These sheets form the 58 mm long magnetic core of a motor with twelve coils, one to a tooth, round an eight-pole rotor 34.5 mm across that turns at up to 4,500 rpm. The core is held by an aluminium housing bored to 73.00 mm, must stay tight in it at 100 °C, and passes on a peak torque of 7.1 N m. Each coil has 84 turns of 0.6 mm wire, laid by a needle 1.2 mm wide that enters from the bore. A plastic ring at each end of the core locates by three pegs of 1.4 mm, 120° apart at a radius of 33.8 mm, each in line with a tooth; that radius varies with moulding shrinkage. The sheets must leave production as one stack, and 2.3 million are needed a year. The last sheet of each stack is a part of its own: it has six 1.2 mm holes right through and no pegs, so the next stack doesn't lock to it and the plastic ring lies flat.

At 4,500 rpm, four pole pairs give 300 Hz, so the core is built from varnished 0.5 mm M400-50A sheet. A progressive die suits millions of sheets and also stacks them: six half-sheared pegs of 1.22 mm press into 1.20 mm pits in the next sheet.

The outside is 73.09 mm. At 100 °C the aluminium outgrows the steel by about 0.064 mm, so 0.026 mm of grip remains at nominal sizes. The bore is 35.5 mm, for a running gap of 0.5 mm.

Teeth 5.4 mm wide leave slots of about 108 mm². Two coil sides of 84 × 0.283 mm² fill 44% of that, and the needle needs part of the rest. The tooth tips widen to 7.2 mm and leave a 2 mm mouth. The yoke is 3.4 mm behind the middle of each slot, over half a tooth, since a tooth's flux divides both ways.

Three radial slots of 2 x 1.6 mm take the ring's pegs. They centre it whatever its shrinkage.

The part in CadQuery (millimetres):

```python
"""Stator lamination."""

import math
import cadquery as cq

STATOR_SEAT = 73
LAMINATION_T = 0.5
PIT_D, PEG_D, PEG_H = 1.2, 1.22, 0.25
TEETH = 12
STATOR_D, STATOR_BORE = STATOR_SEAT + 0.09, 35.5  # shrink fit, still tight in a frame of 100 C
TOOTH_W, YOKE_Y = 5.4, 32
SHOE_W, SHOE_Y, NECK_Y = 7.2, 18, 18.8
TOOTH_TURNS = [360 * k / TEETH for k in range(TEETH)]
STATOR_PEG_R = 33  # behind every second tooth
EYE, EYE_R, EYE_ANGLES = (2, 1.6), 33.8, (90, 210, 330)  # three radial slots centre each tooth insulator, however far it has shrunk


def polar(r, angle):
    return r * math.cos(math.radians(angle)), r * math.sin(math.radians(angle))


def lean(height, angle):
    return height * math.tan(math.radians(angle))


def prism(corners, height):
    """A prism through corners (x, y), or (x, y, radius) where rounded."""
    body = cq.Workplane("XY").polyline([c[:2] for c in corners]).close().extrude(height)
    for x, y, radius in (c for c in corners if len(c) == 3):
        body = body.edges(cq.selectors.NearestToPointSelector((x, y, height / 2))).fillet(radius)
    return body


def turned(corner, angle):
    (cos, sin), (x, y) = polar(1, angle), corner[:2]
    return (x * cos - y * sin, x * sin + y * cos, *corner[2:])


def round_slot(side, *middle):
    """Corners up the first tooth's side, over the slot's middle, and down the next tooth's side."""
    return [*side, *middle, *[turned((-c[0], *c[1:]), -360 / TEETH) for c in side[::-1]]]


STATOR_SLOT = round_slot(
    [(SHOE_W / 2, STATOR_BORE / 2 - 1), (SHOE_W / 2, SHOE_Y), (TOOTH_W / 2, NECK_Y), (TOOTH_W / 2, YOKE_Y, 0.4)],
    (lean(YOKE_Y, 180 / TEETH), YOKE_Y),
)
STATOR_PEGS = [polar(STATOR_PEG_R, a) for a in TOOTH_TURNS[::2]]

lamination = cq.Workplane("XY").circle(STATOR_D / 2).circle(STATOR_BORE / 2).extrude(LAMINATION_T)

slot = prism(STATOR_SLOT, LAMINATION_T)
for angle in TOOTH_TURNS:
    lamination = lamination.cut(slot.rotate((0, 0, 0), (0, 0, 1), angle))

eyes = (
    cq.Workplane("XY")
    .polarArray(EYE_R, EYE_ANGLES[0], 360, len(EYE_ANGLES))
    .slot2D(*EYE)
    .extrude(LAMINATION_T)
)
pits = cq.Workplane("XY").pushPoints(STATOR_PEGS).circle(PIT_D / 2).extrude(PEG_H)
pegs = (
    cq.Workplane("XY")
    .workplane(offset=LAMINATION_T)
    .pushPoints(STATOR_PEGS)
    .circle(PEG_D / 2)
    .extrude(PEG_H)
)

result = lamination.cut(eyes).cut(pits).union(pegs)
```
